Design a stop for the ends of our robots' linear axes. It holds a rubber buffer, 15 mm in diameter and 20 mm long with an 8 mm long M6 stud, in the path of the guide's ball block. We need 240 a year.

Heights are from the seat on which guide and stop both stand. The seat is 8 mm thick and can be reached from its back. The guide is 23 mm wide and 22 mm high. The block is 48 mm wide and its end face reaches from 5.5 to 40 mm; the slider on top of it passes over the stop at 40 mm.

The buffer must meet the block 10 mm before the guide's end, so that the block stays on its guide while the rubber gives. Past the guide's end there are 40 mm of free length, and belt parts begin 37 mm from the guide's middle. The strongest drive presses with 188 N.

A plain block does this job, so it is sawn in 40 mm lengths from 38 x 20 mm flat bar of 6061, then drilled and tapped in a jig and tumbled. No face needs milling.

The buffer's thread is 30.5 mm above the seat. The rubber then reaches from 23 to 38 mm: 1 mm over the guide, fully on the block's end face, and 2 mm under the passing slider. The block is 38 mm high to back the whole buffer.

The buffer is 20 mm long and must reach 10 mm over the guide, so the stop's face stands 10 mm beyond the guide's end.

Two M6 screws, 24 mm apart, come up through the seat into 14 mm of thread. At 188 N the stop tries to tip over its rear edge, 10 mm behind the screws: 188 x 30.5 / 10 / 2 = 290 N on each, which is little for M6. Impact at full speed is still to be tested.

CAD program (OpenSCAD, mm):

```openscad
// End stop.

$fn = 96;
eps = 0.01;

SEAT_T = 8;
BUFFER_W = 30.5;
END_STOP = [20, 40, 38];
END_STOP_PITCH = 24;
M = 6;
COARSE = 1;
CORE = 5;

// A tapped hole up along z; depth reaches to the drill's point, threads are plain.
module tapped(length) {
    r = CORE / 2;
    depth = length + 3 * COARSE + 0.3 * CORE;
    rotate_extrude()
        polygon([
            [0, -eps],
            [M / 2, -eps],
            [M / 2, length],
            [r, length],
            [r, depth - 0.6 * r],
            [0, depth]
        ]);
}

difference() {
    translate([-END_STOP[0], -END_STOP[1] / 2, 0])
        cube(END_STOP);

    for (v = [-1, 1] * END_STOP_PITCH / 2)
        translate([-END_STOP[0] / 2, v, 0])
            tapped(14);

    translate([0, 0, BUFFER_W])
        rotate([0, -90, 0])
            tapped(SEAT_T + 2);
}
```
